- Covers a drone's flight-control board and presses it onto its four seats.
- Datum: upper face of the case's floor, at the board's centre; Z up. The floor is 51 mm wide.
- The board is 46 x 60 mm and lies from Z 4 to 5.6, on threaded seats at (±19, ±26). M3 x 16 screws come from above and may reach 1 mm below the datum.
- Cable sockets stand along both long edges, within 17 mm of the middle and up to Z 10. They are plugged in from the sides with the case shut.
- The board must not rattle, whatever its thickness tolerance.
- Vibration, dust, occasional damp.
- One for each drone, 100 a year.

To hold the board without rattle, this part has to touch it before it touches the floor. Four corner posts come down to Z 5.6, the board's top, while the rim stops at Z 0.4. The screws pull on the board, and the 0.4 mm gap takes up a thinner one.

It is milled from solid aluminium, from its open side, so posts and rim are cut in one set-up. Walls and roof are 1.5 mm. Inside corners have radii of 3.3 mm or more, for a 6 mm cutter.

The cap is 51 x 65 mm. With the top at Z 15, an M3 x 16 screw reaches the permitted 1 mm below the datum. The screw holes are 3.4 mm. An opening 38 mm wide and up to Z 11.5 in each long side lets the plugs in and leaves solid wall beside the posts.

The model, in build123d:

```python
"""Controller cap."""

from functools import cache
from build123d import *

M3_CLEAR = 3.4
FLIGHT_BOARD, FLIGHT_HOLES = (46, 60, 1.6), (19, 26)
CASE = (51, 65, 15)
CASE_LIFT = 4
CASE_WALL = 1.5
CASE_BOSS = 7
CASE_PORT = (38, 11.5)
CASE_GAP = 0.4
ABOVE = (Align.CENTER, Align.CENTER, Align.MIN)
SIGNS = [(1, 1), (1, -1), (-1, 1), (-1, -1)]


def four(x, y):
    return [(sx * x, sy * y) for sx, sy in SIGNS]


def holes(diameter, spots):
    """Round faces at the spots, to add to a sketch or to extrude."""
    return [Pos(x, y) * Face(Wire.make_circle(diameter / 2)) for x, y in spots]


CASE_POST = CASE_LIFT + FLIGHT_BOARD[2]


@cache
def make_controller_cap():
    """Its corner posts hold the board down on the base, and the plugs pass its sides."""
    inner = (CASE[0] - 2 * CASE_WALL, CASE[1] - 2 * CASE_WALL)
    with BuildPart() as part:
        with BuildSketch(Plane.XY.offset(CASE_GAP)):
            RectangleRounded(CASE[0], CASE[1], 4)
        extrude(amount=CASE[2] - CASE_GAP)
        with BuildSketch():
            RectangleRounded(*inner, 3.4)
        extrude(amount=CASE_POST, mode=Mode.SUBTRACT)
        with BuildSketch() as room:
            Rectangle(*inner)
            with Locations(four(FLIGHT_HOLES[0] + 2, FLIGHT_HOLES[1] + 2)):
                Rectangle(CASE_BOSS + 3.4, CASE_BOSS + 3.4, mode=Mode.SUBTRACT)
            fillet(room.vertices(), 3.3)
        extrude(amount=CASE[2] - CASE_WALL, mode=Mode.SUBTRACT)
        Box(2 * CASE[0], *CASE_PORT, align=ABOVE, mode=Mode.SUBTRACT)
        extrude(holes(M3_CLEAR, four(*FLIGHT_HOLES)), amount=CASE[2], mode=Mode.SUBTRACT)
    return part.part


result = make_controller_cap()
```
